Three of these gears link a central sun to a fixed internal ring in the slowest stage of a gearmotor, and 60,000 are needed a year. The sun has 17 teeth (profile shift 0.25, tip 9.7 mm) and the ring 46 (shift 0.3, tip 22.6 mm, root 24.55 mm), both in module 0.5 at 20 degrees; each gear turns on a fixed hard pin of 3.012 mm, 8 mm from the common axis, between a carrier face and a washer 6.4 mm apart. At peak each mesh passes about 102 N, in either direction, in grease.

With its pin 8 mm from the axis, a gear that meets a 46-tooth ring needs 46 − 8 × 4 = 14 teeth. Fourteen are undercut without a shift of at least (17 − 14) / 17 = 0.18, so it takes 0.3, the same as the ring, which keeps that centre distance exact.

The tip is 8.25 mm across and clears the ring's roots by 0.15 mm and the sun's by about 0.12 mm. A width of 6 mm leaves 0.2 mm at each face. Tooth bending is about 102 / (6 × 0.5 × 0.3) = 113 MPa.

Teeth this small, on a wall of 1.5 mm round the bore, are moulded from 42CrMo4 powder and sintered, so none are cut. The gear is then hardened, and only the bore is honed, to 3.06 mm, as it runs directly on the pin. Fully rounded roots help both the filling and the strength.

The model, in OpenSCAD:

```openscad
// Output planet gear.

$fn = 96;

MODULE = 0.5;
PRESSURE_ANGLE = 20;
PLANET_TEETH = 14;
PLANET_SHIFT = 0.3;
THINNING = 0.04;  // each tooth: 0.08 of backlash a mesh
PLANET_TIP_D = 8.25;
PLANET_BORE = 3.06;
OUTPUT_PLANET_W = 6;

flank_steps = 16;
tip_steps = 4;
root_steps = 24;

function polar(r, degrees) = [r * cos(degrees), r * sin(degrees)];

function involute(a) = tan(a) * 180 / PI - a;

// Half the angle, in degrees, that an involute tooth spans at radius r.
function flank_angle(teeth, shift, thinning, r) =
    let (
        pitch_r = MODULE * teeth / 2,
        thickness = MODULE * (PI / 2 + 2 * shift * tan(PRESSURE_ANGLE)) - thinning
    )
    thickness / (2 * pitch_r) * 180 / PI + involute(PRESSURE_ANGLE)
        - involute(acos(min(1, pitch_r * cos(PRESSURE_ANGLE) / r)));

// Involute spur teeth with fully rounded roots.
module gear_outline(teeth, shift, tip_d, first_tooth) {
    pitch_r = MODULE * teeth / 2;
    step = 360 / teeth;
    base_r = pitch_r * cos(PRESSURE_ANGLE);
    root_r = pitch_r - MODULE * (1.25 - shift);

    // points crowd towards the base circle, where the involute curves most
    radii = [for (i = [0 : flank_steps])
        base_r + (tip_d / 2 - base_r) * pow(i / flank_steps, 2)];
    angles = [for (r = radii) flank_angle(teeth, shift, THINNING, r)];
    tip_angle = angles[flank_steps];

    // root arc: from flank to flank, touching the root circle mid-gap
    gap = polar(base_r, step / 2 - angles[0]);
    depth = gap[0] - root_r;
    arc_r = (gap[1] * gap[1] + depth * depth) / (2 * depth);
    arc_end = atan2(gap[1], gap[0] - root_r - arc_r);

    polygon([
        for (k = [0 : teeth - 1])
            let (middle = first_tooth + k * step, valley = middle + step / 2)
            each concat(
                [for (i = [0 : flank_steps]) polar(radii[i], middle - angles[i])],
                [for (i = [1 : tip_steps - 1])
                    polar(tip_d / 2, middle + tip_angle * (2 * i / tip_steps - 1))],
                [for (i = [flank_steps : -1 : 0]) polar(radii[i], middle + angles[i])],
                [for (i = [1 : root_steps - 1])
                    polar(root_r + arc_r, valley)
                        + polar(arc_r, valley + 360 - arc_end
                            - (360 - 2 * arc_end) * i / root_steps)]
            )
    ]);
}

width = OUTPUT_PLANET_W;

module planet() {
    linear_extrude(width)
        difference() {
            gear_outline(PLANET_TEETH, PLANET_SHIFT, PLANET_TIP_D, 0);
            circle(d = PLANET_BORE);
        }
}

planet();
```
